Behind a robot's base, an open-topped box (400 a year) must join the cabinet's plugs to the robot's cables and house a circuit board, to IP65 once its lid is on. From the middle of its underside, x along it, y away from the base and z up, it needs: three M8 foot screws at x −110, 0 and 110, 18 mm behind the face toward the base; in that wall, M40 glands at x 72, 138 and 190, z 86; in the rear wall, a connector at x 150, z 75 (opening 120 × 82, M6 screws 148 × 70 apart), an M20 socket at x −190, z 75, and M16 fittings at x −20, z 110 and x 30, z 50; an M8 earth bolt in the +x end, y 30, z 75; board standoffs 150 × 100 apart round x −160, y −50; and four lid screws at x ±220, z 159. Fittings reach 14 mm in from the outside; ribs stiffen the floor. The box is earthed through bare metal at the earth bolt and under the foot screws.

Everything bolts through flat walls, so I fold a tray from 2 mm DC01 sheet and laser-cut all openings in the flat. A casting would need a pattern and the same holes drilled afterwards.

The tray is 520 long, which leaves room beside the connector at one end and the M20 socket at the other. It is 300 deep: after 14 mm of wall and fittings on each side, 272 mm remain for the cables to turn. The walls are 170 high, so the lid screws sit 11 mm below the rim.

All four walls stop 5 mm short of each corner. That lets them fold without colliding, but leaves gaps of 4.2 mm, too wide for a weld alone in 2 mm sheet. So a 5 mm square steel bar, 170 long, is welded into each corner before painting, as IP65 requires. Paint is masked off round the earth bolt's hole and, on the underside, round the foot screws' holes. The lid screws' holes are 8.7 mm for clinch nuts, because 2 mm of sheet is too thin for an M6 thread. The standoff holes are 4.2 mm, for pressed-in standoffs.

CAD program (CadQuery, mm):

```python
"""Connector box."""

import cadquery as cq

CLEARANCE = {3: 3.4, 4: 4.5, 5: 5.5, 6: 6.6, 8: 9, 10: 11, 12: 13.5, 16: 17.5, 20: 22, 24: 25}
BOX_L = 520
BOX_W = 300
BOX_H = 170
BOX_T = 2
BOX_RELIEF = 5
BOX_FEET = [(-110, -132), (0, -132), (110, -132)]
BOX_X30, BOX_X31, BOX_AIR, BOX_BUS = (150, 75), (-190, 75), (30, 50), (-20, 110)  # x and height on a wall
BOX_GLANDS, BOX_GLAND_HOLE = [(x, 86) for x in (190, 138, 72)], 40
X30_HOLE = (120, 82)
X30_SCREWS = (148, 70)
X31_HOLE = 20
UNION_HOLE = 16
LID_SCREW_X = 220
LID_SCREW_DOWN = 11
CLINCH_HOLE = 8.7
STANDOFF_HOLE = 4.2
EARTH_AT = (30, 75)
BOARD_HOLES = (150, 100)
BOARD_AT = (-160, -50)


def folded(plane, span, width):
    """A strip bent up at both ends, with an inside radius of one thickness."""
    half, t, r = span / 2, BOX_T, 2 * BOX_T
    return (
        cq.Workplane(plane)
        .moveTo(-half, BOX_H)
        .lineTo(-half, r)
        .tangentArcPoint((r, -r))
        .lineTo(half - r, 0)
        .tangentArcPoint((r, r))
        .lineTo(half, BOX_H)
        .lineTo(half - t, BOX_H)
        .lineTo(half - t, r)
        .tangentArcPoint((-t, -t))
        .lineTo(-half + r, t)
        .tangentArcPoint((-t, t))
        .lineTo(-half + t, BOX_H)
        .close()
        .extrude(width / 2, both=True)
    )


def box_wall(side=1):
    """On the outside of the box's rear wall (1) or of the one toward the base (-1)."""
    return cq.Workplane("XZ", origin=(0, side * BOX_W / 2, 0))


LID_SCREWS = [(x, BOX_H - LID_SCREW_DOWN) for x in (-LID_SCREW_X, LID_SCREW_X)]

box = folded("XZ", BOX_L, BOX_W - 2 * BOX_RELIEF).union(folded("YZ", BOX_W, BOX_L - 2 * BOX_RELIEF))

# Floor
box = (
    box.cut(cq.Workplane("XY").center(*BOARD_AT).rarray(*BOARD_HOLES, 2, 2).circle(STANDOFF_HOLE / 2).extrude(BOX_T))
    .cut(cq.Workplane("XY").pushPoints(BOX_FEET).circle(CLEARANCE[8] / 2).extrude(BOX_T))
)

# End wall
box = box.cut(
    cq.Workplane("YZ", origin=(BOX_L / 2, 0, 0)).center(*EARTH_AT).circle(CLEARANCE[8] / 2).extrude(-BOX_T)
)

# Wall toward the base
box = (
    box.cut(box_wall(-1).pushPoints(LID_SCREWS).circle(CLINCH_HOLE / 2).extrude(-BOX_T))
    .cut(box_wall(-1).pushPoints(BOX_GLANDS).circle(BOX_GLAND_HOLE / 2).extrude(-BOX_T))
)

# Rear wall
box = (
    box.cut(box_wall().pushPoints(LID_SCREWS).circle(CLINCH_HOLE / 2).extrude(BOX_T))
    .cut(box_wall().pushPoints([BOX_X31]).circle(X31_HOLE / 2).extrude(BOX_T))
    .cut(box_wall().pushPoints([BOX_AIR, BOX_BUS]).circle(UNION_HOLE / 2).extrude(BOX_T))
    .cut(box_wall().center(*BOX_X30).rarray(*X30_SCREWS, 2, 2).circle(CLEARANCE[6] / 2).extrude(BOX_T))
    .cut(box_wall().center(*BOX_X30).rect(*X30_HOLE).extrude(BOX_T).edges("|Y").fillet(3))
)

result = box
```
